- One of two bars that slide out of a desk and hold up its lowered lid. Datum: the front face of the case.
- It runs in a bay 22 mm wide and 100 high, with a rail across the back at 436.
- Drawn out 280 mm, it carries 118 N at its tip. It bears on the bay's front lower edge and, at its tail, under the bay's roof.
- The lid should lie close to level, so slack counts.
- An upright 20 wide and 36 deep stands at the front, on the side towards the desk's middle. Behind it there are 20 mm of free space beside the bar, at mid-height. The bar may not come out by accident.
- A brass handle with an M4 thread sits at the centre of the front end, and takes a 100 N pull. The bar's back end can't be reached.
- Air from dry to damp; 240 a year.

The bar is a short cantilever, and depth makes it stiff. I use one length of teak, 21 x 99.2 x 436 mm, planed and oiled. At the case front the stress is 118 x 280 / (21 x 99.2² / 6) = 1.0 MPa.

The height leaves 0.8 mm in the bay. Teak this high swells about 0.7 mm, so less could jam and more would let the lid droop. Sideways it has 0.5 mm each side. Pushed in, it meets the rear rail just as its front end comes flush.

A hole in the side towards the desk's middle, 7.8 mm across and 15 deep, takes an 8 mm dowel driven dry. It is 320 mm from the front, so the dowel meets the upright's back after 280 mm, with 156 mm of bar still inside.

The front end has a 4.2 mm hole, 30 deep, for an M4 stud set 28 mm in epoxy. At 100 N the bond sees 0.3 MPa.

CAD program (CadQuery, mm):

```python
"""Loper."""

import cadquery as cq

WIDTH, DEPTH, POST = 796, 472, 36
MID_Z = 614
DESK_Z = 750
FLAT_T = 24
UPRIGHT = 20
DIVIDER_X = 330
SPAN = WIDTH - 2 * POST
RUN_Z = MID_Z + FLAT_T / 2
BAY_H = DESK_Z - FLAT_T - RUN_Z
PLAY, HEADROOM = 0.5, 0.8  # beside what slides or floats; over it
DOWEL_D = 8
DOWEL_L = 30
LOPER_T, LOPER_H = SPAN / 2 - DIVIDER_X - UPRIGHT / 2 - 2 * PLAY, BAY_H - HEADROOM
STROKE = 280
PEG_Y, PEG_HOLE = POST + STROKE + DOWEL_D / 2, 7.8  # the stop peg is a fluted dowel, driven dry to the floor of its hole
STUD_IN = 28
STUD_HOLE = 4.2

loper = (
    cq.Workplane("XY")
    .box(LOPER_T, DEPTH - POST, LOPER_H, centered=(True, False, True))
    .faces(">X")
    .workplane(origin=(0, PEG_Y, 0))
    .hole(PEG_HOLE, DOWEL_L / 2)
    .faces("<Y")
    .workplane(origin=(0, 0, 0))
    .hole(STUD_HOLE, STUD_IN + 2)
)

result = loper
```
